At the end of each arm of a spraying drone, a rotor motor has to sit square on a 40 mm carbon tube that ends 56 mm beyond the motor's shaft; the shaft's crossing with the tube's axis is the datum, x points outward, and 12,000 mounts are needed a year. The motor's flat foot is 36 mm above the axis with M4 threads at (±22, ±13), its shaft end and clip come 3 mm below that face, its leads pass at x = 32, and a clamp half closes from below with screws at x = -37 and 43, y = ±29, while the tube has a 5 mm cross hole at x = -48 and a lamp covers its end from x = 48.5 with one M3 screw 28.5 mm above the axis. The rotor lifts with 216 N, twists with 8 N m and has blade tips 457 mm from the shaft that pass others 30 mm higher or lower, in spray.

One degree of roll on the tube would move a blade tip by 457 x sin 1° = 8 mm, a quarter of the 30 mm to the next rotor. Clamp friction alone should not guard that, so a boss at x = -48 takes a 5 mm dowel that enters the tube's hole.

The mount is a die casting in A380: a hollow half-shell 134 mm long and 50 mm wide, with walls of about 2.5 mm and a 3 mm roof for the motor. It bears on the tube at three narrow saddles, two of them beside the clamp screws, instead of along its whole length, which saves metal and keeps the wall even for casting. Its inside corners have a radius of 1 mm, because sharp ones would gather stress and could tear as the metal shrinks; beside the lamp's seat, which stands out by only about 1 mm, the radius is 0.5 mm. The dowel's boss is a block about 9 mm wide that grows out of the saddle next to it. A round boss standing free would leave a slot 13 mm deep that narrows to 1.1 mm at the roof, where the die's steel would be too thin to last.

The four clamp screws thread into ears 9 mm deep. Thrust loads the inner pair most, with 216 x 43/80 / 2 = 58 N each.

The roof has a 21 mm hole for the shaft's end and clip, and a 16 mm hole for the leads. The clamp threads, the lamp's screw hole and the dowel's bore are machined after casting.

The part in CadQuery (millimetres):

```python
"""Motor mount."""

import math
import cadquery as cq
from cadquery.selectors import BoxSelector, StringSyntaxSelector

BORE_DRAFT = 0.6
DIE_DRAFT = 1.5
CORE_DRAFT = 2
CLEAR_M4 = 4.5
TUBE_D = 40
MOUNT_BACK, MOUNT_END, MOUNT_HALF, MOUNT_TOP, MOUNT_WALL, HOOD_TOP = -86, 48, 25, 36, 3, 48
CLAMP_GAP = 1
CLAMP_BACK = -42
MOUNT_FLANGE = 5
CLAMP_EAR = 10
SADDLE = 5
CLAMP_X = (CLAMP_BACK + SADDLE, MOUNT_END - SADDLE)  # the screws stand at two of the three saddles
CLAMP_BOLTS = [(x, y) for x in CLAMP_X for y in (-29, 29)]
CLAMP_HOLES = (-5, 11)
KEY_X = -48
KEY_D = 5
KEY_TOP = 32
BASE_BOLTS = [(x, y) for x in (-22, 22) for y in (-13, 13)]
WINDOW_R = 32
LENS_START = 48.5
LENS_SCREW_Z = 28.5
CORNER, SEAT_CORNER = 1, 0.5  # radii of the casting's inside corners, and of those beside the lamp's shallow seat


def tan(degrees):
    return math.tan(math.radians(degrees))


def prism(x0, x1, y0, y1, z0, z1, draft):
    """The rectangle at z0, drawn to z1 and leaning in by the draft."""
    dx, dy, by = x1 - x0, y1 - y0, (z1 - z0) * tan(draft)
    return cq.Workplane("XZ", origin=(x0, y1, z0)).wedge(dx, z1 - z0, dy, by, by, dx - by, dy - by, centered=False)


def tube_seat():
    return cq.Workplane("YZ", origin=(MOUNT_BACK - 2, 0, 0)).circle(TUBE_D / 2).extrude(MOUNT_END - MOUNT_BACK + 4)


def mount_skin():
    skin = prism(MOUNT_BACK, MOUNT_END, -MOUNT_HALF, MOUNT_HALF, CLAMP_GAP, MOUNT_TOP, DIE_DRAFT)
    skin = skin.union(prism(MOUNT_BACK + 2, -54, 2 - MOUNT_HALF, MOUNT_HALF - 2, MOUNT_TOP, HOOD_TOP, 14))  # hood
    for x0, x1 in ((CLAMP_BACK, CLAMP_HOLES[0]), (CLAMP_HOLES[1], MOUNT_END)):  # flange, notched in the middle
        skin = skin.union(prism(x0, x1, -35, 35, CLAMP_GAP, MOUNT_FLANGE, DIE_DRAFT))
    for x in CLAMP_X:  # ears, flush with the flange: a narrow ledge would leave no room for the radius
        skin = skin.union(prism(x - SADDLE, x + SADDLE, -35, 35, CLAMP_GAP, CLAMP_EAR, DIE_DRAFT))

    hood_foot = BoxSelector((MOUNT_BACK + 1.5, -23.5, MOUNT_TOP - 0.5), (-53.5, 23.5, MOUNT_TOP + 0.5))
    flange_root = BoxSelector((CLAMP_BACK - 1, -26, CLAMP_GAP + 0.5), (MOUNT_END - 1, 26, CLAMP_EAR + 1))
    back_ear, front_ear = (
        BoxSelector((x - 1, -31, MOUNT_FLANGE - 1), (x + 1, 31, MOUNT_FLANGE + 1))
        for x in (CLAMP_X[0] + SADDLE, CLAMP_X[1] - SADDLE)
    )
    skin = skin.edges(hood_foot + flange_root + back_ear + front_ear).fillet(CORNER)

    # seat of the lens's ear
    skin = skin.union(prism(MOUNT_END - 3, LENS_START + 0.18, -5, 5, CLAMP_GAP, MOUNT_TOP - 1, BORE_DRAFT))
    seat_sides = BoxSelector((MOUNT_END - 1, -5, 17), (MOUNT_END, 5, 19))
    seat_top = BoxSelector((MOUNT_END - 1, -1, MOUNT_TOP - 1.5), (MOUNT_END, 1, MOUNT_TOP - 0.5))
    return skin.edges(seat_sides + seat_top).fillet(SEAT_CORNER)


KEY_BOSS = TUBE_D / 2 + 0.3

half, roof, boss = MOUNT_HALF - 2.6, MOUNT_TOP - MOUNT_WALL, KEY_D / 2 + 1.8

# the dowel's boss, in one with the saddle, so that the die needs no thin blade between them
back_room = prism(MOUNT_BACK + 3, CLAMP_BACK + 1, -half, half, CLAMP_GAP, roof, CORE_DRAFT).cut(
    prism(KEY_X - boss, CLAMP_BACK + 2, -boss, boss, KEY_BOSS, roof + 0.5, -CORE_DRAFT)
)
boss_edges = BoxSelector((KEY_X - boss - 1, -5, KEY_BOSS - 0.5), (KEY_X + 2, 5, roof - 2))
back_room = back_room.edges(StringSyntaxSelector("not <Z") - boss_edges).fillet(CORNER)

front_room = prism(CLAMP_X[0], CLAMP_X[1] + 0.5, -half, half, CLAMP_GAP, roof, CORE_DRAFT)
front_room = front_room.edges("not <Z").fillet(CORNER)

# starts below the roof's rounded corners, so that no thin lip is left
hood_room = prism(MOUNT_BACK + 4.3, -56.3, 4.3 - MOUNT_HALF, MOUNT_HALF - 4.3, roof - CORNER, HOOD_TOP - MOUNT_WALL, 12)
hood_room = hood_room.edges("not <Z").fillet(CORNER)

mount = mount_skin().cut(back_room).cut(front_room).cut(hood_room).cut(tube_seat())
mount = mount.cut(cq.Workplane(origin=(KEY_X, 0, KEY_BOSS)).circle(KEY_D / 2).extrude(KEY_TOP - KEY_BOSS))
for d, x, y in [(21, 0, 0), (16, WINDOW_R, 0), *((CLEAR_M4 + 0.2, *p) for p in BASE_BOLTS)]:
    mount = mount.cut(
        cq.Workplane(obj=cq.Solid.makeCone(d / 2, d / 2 - MOUNT_WALL * tan(CORE_DRAFT), MOUNT_WALL, cq.Vector(x, y, roof)))
    )
mount = mount.cut(cq.Workplane().pushPoints(CLAMP_BOLTS).circle(2).extrude(CLAMP_EAR))  # M4
mount = mount.cut(
    cq.Workplane("YZ", origin=(CLAMP_X[1] - 2, 0, LENS_SCREW_Z)).circle(1.5).extrude(LENS_START - CLAMP_X[1] + 2)
)  # M3

result = mount
```
